Needed: a seat for the tail end of a gearmotor that lies across a vehicle's hull.

Take the hull's centre line, directly under the motor's axis, as datum. Two floor ribs run across the hull, each 20 mm wide, with their centres 80.6 mm ahead of and behind the datum. Their tops are level. The motor's tail bracket has a foot that reaches from 138 to 169 mm off the centre line. Its two slots are 157 mm out, 30 mm ahead and 30 mm behind, and take M10 bolts. The bracket slides 6 mm each way in its slots to tension a chain.

The tail weighs 7 kg and jolts at 5 g, so count on 350 N. The bolts can be reached only from above. Quantity: 200 a year.

The seat is a small bridge between two ribs, so a flat plate is enough: mild steel, 4 mm, laser-cut with its two holes.

It is 173 mm long. Each end lies on 16 mm of a rib, and the 4 mm of rib left outside takes the weld. It is 29 mm wide, from 140 to 169 mm off the centre line, under the bracket's foot.

The holes are 11 mm, 157 mm out and 60 mm apart. M10 weld nuts go under them before the plate is fitted, since nobody can hold a nut there later.

Each bolt brings 175 N at 41 mm from the rib's edge, or 7.1 Nm. At a hole, 18 mm of width is left: 48 mm³ and 148 MPa, well under the yield of 235 MPa. The corners are rounded to 4 mm.

The part in CadQuery (millimetres):

```python
"""Tail deck. Lies on two floor ribs, under a gearmotor's tail."""

import math
import cadquery as cq

TRACK_MID = 915
PITCH = 38.1  # ISO 1275 C212A double-pitch chain
SHOE_RISE = 12  # from the pitch line to the shoes' backs, so that a tooth has room to push mud out
SHOE_H = 12
TEETH = 16
GROUND_LINKS, RAMP_LINKS, TOP_LINKS = 26, 9, 37
TOOTH = 360 / TEETH
APOTHEM = PITCH / 2 / math.tan(math.pi / TEETH)
WRAP = [180 - k * TOOTH for k in (5, 4, 3, 2, 1)]  # headings of the links that lie on the sprocket
RAMP_RUN = (TOP_LINKS - GROUND_LINKS) / 2 - sum(math.cos(math.radians(a)) for a in WRAP)
RAMP = 2 * math.degrees(math.acos((math.sqrt(1 + 8 * RAMP_LINKS * (RAMP_LINKS + RAMP_RUN)) - 1) / (4 * RAMP_LINKS)))  # closes the loop
RISE = [RAMP / 2, *[RAMP] * RAMP_LINKS, *WRAP]
LOWER_RUN_Z = SHOE_H + SHOE_RISE
UPPER_RUN_Z = LOWER_RUN_Z + PITCH * sum(math.sin(math.radians(a)) for a in RISE)
SHAFT_Z = UPPER_RUN_Z - APOTHEM  # sprocket and idler
SHAFT_Y = TRACK_MID + (TOP_LINKS - 1) * PITCH / 2
GUARD_TUBE = {"type": "box", "w": 20, "h": 20, "wall": 1.5, "r": 2.5}
CLEAR = {3: 3.4, 5: 5.5, 6: 6.6, 8: 9, 10: 11, 12: 13, 16: 16.5, 22: 22.5}  # clearance holes
CHAIN_PITCH = 15.875
CHAIN_TEETH = (14, 28)
CHAIN_LINKS = (44, 64)
CHAIN_R = [z * CHAIN_PITCH / (2 * math.pi) for z in CHAIN_TEETH]
MOTOR_Z = 316
MOUNT_X = 164
RIB_W = GUARD_TUBE["w"]
MOTOR_DECK_T = 4
REDUCER_L = 110
MOTOR_L = 150
BRAKE_L = 42
MOTOR_X = MOUNT_X - REDUCER_L
TAIL_X = MOTOR_L + BRAKE_L - MOTOR_X
TAIL_FOOT_X, TAIL_FOOT_Y, TAIL_TOE = 157, (-30, 30), 169


def chain_centres(links):
    """Centre distance at which a drive chain of so many links is taut."""
    free = (links - sum(CHAIN_TEETH) / 2) * CHAIN_PITCH
    return (free + math.sqrt(free**2 - 8 * (CHAIN_R[1] - CHAIN_R[0]) ** 2)) / 4


MOTOR_Y = [SHAFT_Y - math.sqrt(chain_centres(n) ** 2 - (SHAFT_Z - MOTOR_Z) ** 2) for n in CHAIN_LINKS]
RIB_PITCH = MOTOR_Y[0] - MOTOR_Y[1]

half, inner = (RIB_PITCH + RIB_W) / 2 - 4, TAIL_X + 2

result = (
    cq.Workplane("XY", origin=(inner, 0, 0))
    .box(TAIL_TOE - inner, 2 * half, MOTOR_DECK_T, centered=(False, True, False))
    .edges("|Z")
    .fillet(4)
    .faces(">Z")
    .workplane(origin=(0, 0, 0))
    .pushPoints([(TAIL_FOOT_X, y) for y in TAIL_FOOT_Y])
    .hole(CLEAR[10])
)
```
